A microscope's stage is moved front to back by a pinion that rolls along this rack. The rack hangs under the stage's fixed plate, which is 6 mm thick. Measure down from the plate's underside, and sideways and back from the optical axis.

The plate's underside ends 42.9 mm to the right. The pinion has 28 teeth, module 0.5, 20 degrees, and turns about an upright axis 60 mm to the right. That axis travels from 10 to 60 mm behind the optical axis. The pinion's teeth reach from 0 to 4.2 mm down. The block that carries it passes beneath, 4.2 mm down, from 52 mm to the right, and rises beside the pinion from 55.5 mm. Toward the middle, the condenser's ring reaches 28.5 mm from the axis.

Forcing the knob with 0.1 N m puts 100 / 7 = 14 N on the teeth. Fingers, immersion oil and 70% ethanol all reach it. 3,000 pieces a year, please.

The pinion runs beyond the edge of the plate, so the rack must bridge the gap. It is a flat bar 20 mm wide: its tooth tips lie 53.5 mm to the right, 10.6 mm outside the plate, and the rest lies under the plate for two M3 screws. Their countersunk heads also locate it. The inner edge is 33.5 mm out, 5 mm clear of the condenser's ring.

The bar is 4 mm thick, which leaves 0.2 mm to the block passing below. On a tooth this wide, 14 N give about 14 / (4 x 0.5 x 0.3) = 23 MPa, easy for brass. The teeth are milled, and brass mills cleanly. Chrome plating protects it from fingers and spills.

The pinion's tips dip into the tooth zone over 3.7 mm either side of its axis. For 50 mm of travel the teeth must therefore cover about 57.5 mm. I cut 38 gaps in a bar 60.2 mm long, so the pinion never meets an uncut end. The gaps are 0.05 mm wider than nominal, for backlash.

CAD program (FreeCAD, mm):

```python
"""Y rack. x runs back and y to the left from the optical axis, so the right is negative; z runs up from the bench."""

import FreeCAD as App
import Part
from FreeCAD import Vector
from math import pi, radians, tan

CLEAR = {2: 2.4, 2.5: 2.9, 3: 3.4, 4: 4.5, 5: 5.5}
MODULE, PRESSURE = 0.5, radians(20)  # all gears and racks


def block(x0, x1, y0, y1, z0, z1):
    return Part.makeBox(x1 - x0, y1 - y0, z1 - z0, Vector(x0, y0, z0))


def spun(points):
    """A solid of revolution about z from a closed (diameter, z) section."""
    corners = [Vector(d / 2, 0, z) for d, z in points]
    face = Part.Face(Part.makePolygon(corners + corners[:1]))
    return face.revolve(Vector(0, 0, 0), Vector(0, 0, 1), 360)


def passing(places, m, depth):
    """Clearance holes for M screws, countersunk for ISO 10642."""
    d, sink = CLEAR[m], round(2.24 * m + 0.05, 1)
    hole = spun([(0, -1), (sink, -1), (sink, 0), (d, (sink - d) / 2), (d, depth), (0, depth)])
    return [hole.translated(Vector(*at)) for at in places]


def rack_gaps(origin, first, last, depth):
    """Tooth gaps along x, numbered from the origin on the pitch line; the teeth point along -y."""
    half = lambda z: pi * MODULE / 4 + 0.025 + z * tan(PRESSURE)
    low, high = -1.25 * MODULE, 1.2 * MODULE
    corners = [Vector(x, -z, -1) for x, z in
               [(-half(low), low), (half(low), low), (half(high), high), (-half(high), high)]]
    gap = Part.Face(Part.makePolygon(corners + corners[:1])).extrude(Vector(0, 0, depth + 2))
    return [gap.translated(origin + Vector(k * pi * MODULE, 0, 0)) for k in range(first, last + 1)]


STAGE_Z = 164.5  # underside of the fixed plate
DRIVE, DRIVE_TEETH = (48, -60), 28
DRIVE_R = MODULE * DRIVE_TEETH / 2
Y_RACK_X, Y_RACK_BACK, Y_RACK_Z, Y_GAPS = (4.8, 65), -33.5, STAGE_Z - 4, (-27, 10)
Y_RACK_HOLES = passing([(x, -38.5, Y_RACK_Z) for x in (14, 56)], 3, 4)

rack = block(*Y_RACK_X, DRIVE[1] + DRIVE_R - MODULE, Y_RACK_BACK, Y_RACK_Z, STAGE_Z)
rack = rack.cut(Y_RACK_HOLES)
rack = rack.cut(rack_gaps(Vector(DRIVE[0], DRIVE[1] + DRIVE_R, Y_RACK_Z), *Y_GAPS, STAGE_Z - Y_RACK_Z))

result = rack
Part.show(result)
```
